The motor of a pusher drone is bolted to a bulkhead in the foam tail. Design that bulkhead. All positions are from the thrust axis, in mm.

- The tail is round here, about 70 across, with a 6 mm foam wall.
- The motor's cross mount has four M3 holes on a 44 circle, at 45° to the vertical. Its screws come from behind, and nobody can reach the front once the body is closed.
- Thrust is 16 N forward and peak torque 0.45 N m.
- The motor's plug, 16 across, must come out rearward with the motor. The loom lies below the axis.
- Cooling air must reach the motor.
- A fairing is held by two 2 mm tapping screws at 25 to the left and right.
- It must not be possible to glue it in turned.
- Make 500 a year.

Thrust pushes this plate forward into the foam, so it needs a rim to bear on. At 62 mm across its round edge sinks into the wall and still leaves foam outside it. A flat 28 mm above the axis, on the left half only, lets it go in only one way. A flat right across would stop the plate going in upside down but not back to front, since the holes are the same left and right. The T-nuts would then face aft, and the mount screws would pull them out of the wood. With half a flat, a plate held back to front runs 3 mm into the foam of the left half and doesn't seat. I ask the fuselage's designer to keep the seat's flat in the left half and to carry the round seat, 31 mm from the axis, up to the seam in the right half. That leaves about 4 mm of foam outside it, as round the rest of the rim.

I use 4 mm plywood, cut by laser. Torque puts 0.45 / (4 × 0.022) = 5 N on each mount screw, which is little for the wood. Since the front is out of reach later, the four holes are 4.2 mm, for T-nuts pressed in from the front beforehand. T-nuts pressed into the other face would end up facing aft in spite of the half flat, so the laser scores a ring round each of these holes on the front face. The ring is 10 mm across and stays in sight round the 9 mm flange.

The plug passes an 18 mm hole centred 17 mm below the axis, with 1 mm to spare all round and 5 mm of wood left to the rim. Air passes a 13 mm hole above the axis and an 8 mm hole on each side. The fairing's screws bite in 1.4 mm pilot holes, drilled after cutting.

CAD program (CadQuery, mm):

```python
"""Firewall. The origin is on the thrust axis, in the front face; x points left, y down and z aft."""

import math
import cadquery as cq

WOOD_PILOT = 1.4
FIREWALL_T = 4
FIREWALL_D = 62
MOUNT_PCD = 44
FIREWALL_FLAT, MOTOR_PORT_D, MOTOR_PORT_DROP = 28, 18, 17
COWL_SCREW_X = 25


def sin(degrees):
    return math.sin(math.radians(degrees))


def cos(degrees):
    return math.cos(math.radians(degrees))


MOUNT_SCREWS = [(MOUNT_PCD / 2 * cos(a), MOUNT_PCD / 2 * sin(a)) for a in (45, 135, 225, 315)]
T_NUTS = {3: (4.2, 9, 3.5), 4: (5.5, 15, 6.8)}  # by thread: barrel, flange, length; only the M3 barrel and flange are used here
MARK_W, MARK_DEPTH = 0.5, 0.2  # scored by the laser

result = (
    cq.Workplane("XY")
    .circle(FIREWALL_D / 2)
    .extrude(FIREWALL_T)
    .moveTo(0, -FIREWALL_FLAT - 10)
    .rect(FIREWALL_D / 2, 10, centered=False)
    .cutThruAll()  # the flat that clocks it, on the left only, so that it can't go in back to front
    .pushPoints(MOUNT_SCREWS)
    .circle(T_NUTS[3][0] / 2)
    .cutThruAll()
    .moveTo(0, MOTOR_PORT_DROP)
    .circle(MOTOR_PORT_D / 2)
    .cutThruAll()  # the motor's plug passes through
    .moveTo(0, -15)
    .circle(6.5)
    .cutThruAll()  # air
    .pushPoints([(14, 0), (-14, 0)])
    .circle(4)
    .cutThruAll()
    .pushPoints([(COWL_SCREW_X, 0), (-COWL_SCREW_X, 0)])
    .circle(WOOD_PILOT / 2)
    .cutThruAll()
    .pushPoints(MOUNT_SCREWS)
    .circle(T_NUTS[3][1] / 2 + MARK_W)
    .circle(T_NUTS[3][1] / 2)
    .cutBlind(MARK_DEPTH)  # rings on the front face, where the T-nuts go in
)
```
